- Two of these, on opposite sides, lift a HEPA filter out of its tray by hand.
- Datum: x = 0 is the inner face of the frame rail's back, x towards the filter's middle; z = 0 is the underside of the rail's upper lip.
- The lip covers x = 0 to 13.8. The pleats' tops lie at z = -2 and must not be pressed.
- Resin fills the rail from x = 0 to 4.5 and can set round the tab.
- A perforated plate lies above the filter at z = 9.2 when the unit is closed. The tab must stay below it without being folded away.
- It must take a fingertip about 15 mm wide.
- Load: the filter weighs about 1 kg (frame 0.4, resin 0.3, pack 0.25), so 10 N if one tab starts the lift alone.
- Air of 5 to 40 °C; no loose fibres or flakes.
- 4,000 a year.

The only way in is the 2 mm slit between pleats and lip, so the tab is a thin strip: 0.5 mm PET, cut with a steel-rule die. Unlike woven tape, it has no fibres to shed.

Its flat root is 15.6 mm long and lies against the lip's underside, 1.5 mm above the paper. The first 4.5 mm are set in the resin, and the lip above backs the root when the tab is pulled up.

Beyond the lip the tab rises at 15° for 31 mm, over a curve of 10 mm inside radius instead of a crease. The die leaves the strip flat, so the curve is set hot over a former: bent cold, the PET is strained by only 0.25 / 10.25 = 2.4% and springs back. The eye then stands 3.6 to 8.2 mm above the pleats, so a finger can catch it without pushing on them. The tip stays 0.9 mm below the plate.

The eye is 18 mm wide in a strip of 30 mm, which leaves 6 mm on each side: 10 / (2 × 6 × 0.5) = 1.7 MPa, little for PET. The outer corners are rounded to 8 mm.

CAD program (OpenSCAD, mm):

```openscad
// Pull tab. Lifts the filter out of the tray; its eye stands clear of the pleats.
// Here z = 0 is the underside of the root, 0.5 mm below the underside of the rail's lip.

$fn = 96;

PULL_W = 30;
PULL_T = 0.5;
PULL_ROOT = 17;
PULL_L = 32;
PULL_RISE = 15;
PULL_HOLE = 18;

BEND_INSIDE = 10;
CORNER_R = 8;
eps = 0.01;

function arc(centre, r, from, to, steps = 12) =
    [for (i = [0 : steps])
        let (a = from + (to - from) * i / steps)
        centre + r * [cos(a), sin(a)]];

// Section of even thickness whose outside runs along the root, then up the slope.
module bent(root, length, rise, t, inside) {
    setback = (inside + t) * tan(rise / 2);
    centre = [root - setback, inside + t];
    tip = [root, 0] + length * [cos(rise), sin(rise)];

    polygon(concat(
        [[0, 0]],
        arc(centre, inside + t, -90, rise - 90),
        [tip, tip + t * [-sin(rise), cos(rise)]],
        arc(centre, inside, rise - 90, -90),
        [[0, t]]
    ));
}

module slope() {
    translate([PULL_ROOT, 0, 0])
        rotate([0, -PULL_RISE, 0])
            children();
}

// Waste outside the two rounded corners at the tip.
module corners() {
    for (side = [0, 1])
        mirror([0, side])
            translate([PULL_L - CORNER_R, PULL_W / 2 - CORNER_R])
                difference() {
                    square(CORNER_R + eps);
                    circle(r = CORNER_R);
                }
}

difference() {
    rotate([90, 0, 0])
        linear_extrude(height = PULL_W, center = true)
            bent(PULL_ROOT, PULL_L, PULL_RISE, t = PULL_T, inside = BEND_INSIDE);

    slope()
        translate([0, 0, -1])
            linear_extrude(height = PULL_T + 2) {
                corners();
                translate([PULL_L - PULL_W / 2, 0])
                    circle(d = PULL_HOLE);
            }
}
```
